In an automatic hair curler this part carries a strand round a fixed hot barrel. Heights are from the bearing's lower face, in mm.

- Bearing: 21 outside, 5 high; the rotor hangs on its outer ring.
- Drive gear: bolted on below, face at −1, two 2.2 screws at radius 19.6; its spigot, radius 9.45 to 10.55, rises into the rotor to −0.1, under the bearing's outer ring.
- Barrel: Ø25.4, heights 17 to 69, 210 °C. The bearing reaches about 110 °C.
- The strand's root crosses at 73 and must stay put; its free length hangs outside and must be caught, turning either way.
- Two soft fins button through 34 × 2 slots centred at 40, on opposite sides.
- Fixed liner: radius 25.5 above 6.8; its lip, radius 23.2 to 24.4, rises to 8.3.
- Fixed hood: radius 14 to 15.2, lower edge at 11.7, roof at 13.7.
- Hair and spray must stay out of the bearing.
- 83 rpm; 50 N sideways knock at the top.
- 200,000 a year.

Heat decides the material: PPS-GF40, moulded along the axis in a hot tool.

Two blades, each spanning about 120° at the floor, leave windows for the strand between them. They end at 69, 4 mm under the root. Near the top each edge swells into a rounded lobe that catches the free length, and both edges are alike so that it works either way. The blades stand 6.1 to 6.8 mm from the barrel and taper from 3.2 mm at the floor to about 1.7 at the top, which also gives the draft. A 50 N knock at the top puts about 14 MPa into the root.

The floor reaches out over the liner's lip, and a collar rises inside the fixed hood, so hair and spray have to climb to get in.

Below, eight crush ribs grip the bearing under a lip, and the gear closes the seat. Two bosses take its screws. Slides form the windows, lobes and fin slots.

CAD program (CadQuery, mm):

```python
"""Rotor. z = 0 is the top of its floor, 11 mm above the bearing's lower face.

The _Z constants and the blades' heights count from the curler's tail end, where that face is at 193.
"""

from math import radians, tan
import cadquery as cq

PLAY = 0.1
DRAFT = 1
CRUSH = 0.2
DISC_Z = 190.5
DISC_T = 1.5
GEAR_SCREW_X = 19.6
BEARING_Z = 193
BEARING_D = 21
BEARING_W = 5
PILOT = 1.8
BLADE_TOP, EDGE_R = 262, 1
BLADE_EDGE = [(12.6, 247), (12.2, 251.5), (9.6, 255), (7.7, 258), (9, 260.8), (14, BLADE_TOP)]  # x, height of the catch lobe
FLOOR_Z, FLOOR_T, FLOOR_R, ROTOR_R = 204, 2, 24.8, 22.5
RUN_GAP = 0.7
WEIR = 1.5
COLLAR_R = 13.3
BLADE_ROOT, BLADE_TIP, BLADE_FOOT = (18.8, 22), (19.5, 21.2), 10  # inner and outer radii, and x of the edge at the floor
FIN_Z = 233
FIN_SLOT = (34, 2)
FLANGE_Z = FLOOR_Z + WEIR + 1.2
SLOPE = tan(radians(DRAFT))


def turned(*corners):
    """A solid of revolution about z through corners (radius, height)."""
    return cq.Workplane("XZ").polyline(corners).close().revolve(360, (0, 0, 0), (0, 1, 0))


def pilot(depth):
    """A cored hole for a thread-forming screw, drafted about its nominal size."""
    return cq.Solid.makeCone(PILOT / 2 + 0.08, PILOT / 2 + 0.08 - 0.75 * SLOPE * depth, depth)


def crush_ribs(seat, count, length, plane, inward=False):
    """Sharp ribs along a shaft, or along a bore, whose crests stand just past the seat's radius and give before the wall does."""
    # a negative radius points the crests at the axis
    centre = -(seat - CRUSH / 2 + 0.6) if inward else seat + CRUSH / 2 - 0.6
    return plane.polarArray(centre, 180 / count, 360, count).polygon(3, 1.2).extrude(length)


def blade_ring():
    """The tapered wall that both blades are cut from; z = 0 is the chamber's floor."""
    high = BLADE_TOP - FLOOR_Z + 1
    return turned((BLADE_ROOT[0], 0), (BLADE_ROOT[1], 0), (BLADE_TIP[1], high), (BLADE_TIP[0], high))


def half_blade():
    """From its middle to one edge, which is rounded all the way up, over the lobe and along the top."""
    profiles = []
    for y in (0, 24):
        edge = [(x + 0.05 * (y - BLADE_TIP[0]), z - FLOOR_Z) for x, z in [(BLADE_FOOT, FLOOR_Z), *BLADE_EDGE]]
        rise = (edge[1][0] - edge[0][0], edge[1][1] - edge[0][1])
        profiles.append(
            cq.Workplane("XZ", origin=(0, y, 0))
            .moveTo(*edge[0])
            .lineTo(*edge[1])
            .spline(edge[2:], tangents=[rise, (1, 0)], includeCurrent=True)
            .lineTo(FLOOR_R, edge[-1][1])
            .lineTo(FLOOR_R, 0)
            .close()
            .val()
        )
    half = cq.Workplane(obj=cq.Solid.makeLoft(profiles, True)).intersect(blade_ring(), clean=True)
    outside = max(half.faces("%CONE").vals(), key=lambda f: f.Area())
    rounded = [e for e in outside.Edges() if e.Center().y > 1 and e.Center().z > 1]
    return half.newObject(rounded).fillet(EDGE_R)


def fin_slots():
    return (
        cq.Workplane("YZ")
        .center(0, FIN_Z - FLOOR_Z)
        .slot2D(*FIN_SLOT, 90)
        .extrude(FLOOR_R, both=True)
    )


foot, lip = DISC_Z + DISC_T - FLOOR_Z, BEARING_Z + BEARING_W - FLOOR_Z
seat, well, collar = BEARING_D / 2 + PLAY, COLLAR_R - 1.2, FLANGE_Z - RUN_GAP - FLOOR_Z

blades = half_blade().mirror("XZ", union=True).mirror("YZ", union=True).cut(fin_slots())

# sleeve, skirt, floor and collar
body = turned(
    (seat + 0.3, foot), (seat + 1.7, foot), (seat + 1.8, lip), (well + 1.6, lip), (well + 1.7, -FLOOR_T),
    (ROTOR_R - 1.7, -FLOOR_T), (ROTOR_R - 1.6, -7), (ROTOR_R - 0.1, -7), (ROTOR_R, -FLOOR_T),
    (FLOOR_R - 0.05, -FLOOR_T), (FLOOR_R, 0), (COLLAR_R, 0), (COLLAR_R - 0.05, collar),
    (well + 0.1, collar), (well, lip + 1.4), (seat - 1.1, lip + 1.4), (seat - 1.1, lip),
    (seat, lip), (seat, foot + 0.4),
)
ribs = crush_ribs(BEARING_D / 2, 8, BEARING_W, cq.Workplane("XY", origin=(0, 0, lip - BEARING_W)), inward=True)

screws = cq.Workplane("XY", origin=(0, 0, foot)).polarArray(GEAR_SCREW_X, 0, 360, 2)
boss = cq.Solid.makeCone(2.3, 2.5, -foot - 1)
hole = pilot(10)

rotor = (
    blades.union(body)
    .union(ribs)
    .union(screws.eachpoint(lambda loc: boss.moved(loc), True))
    .cut(screws.eachpoint(lambda loc: hole.moved(loc), True))
)

result = rotor
```
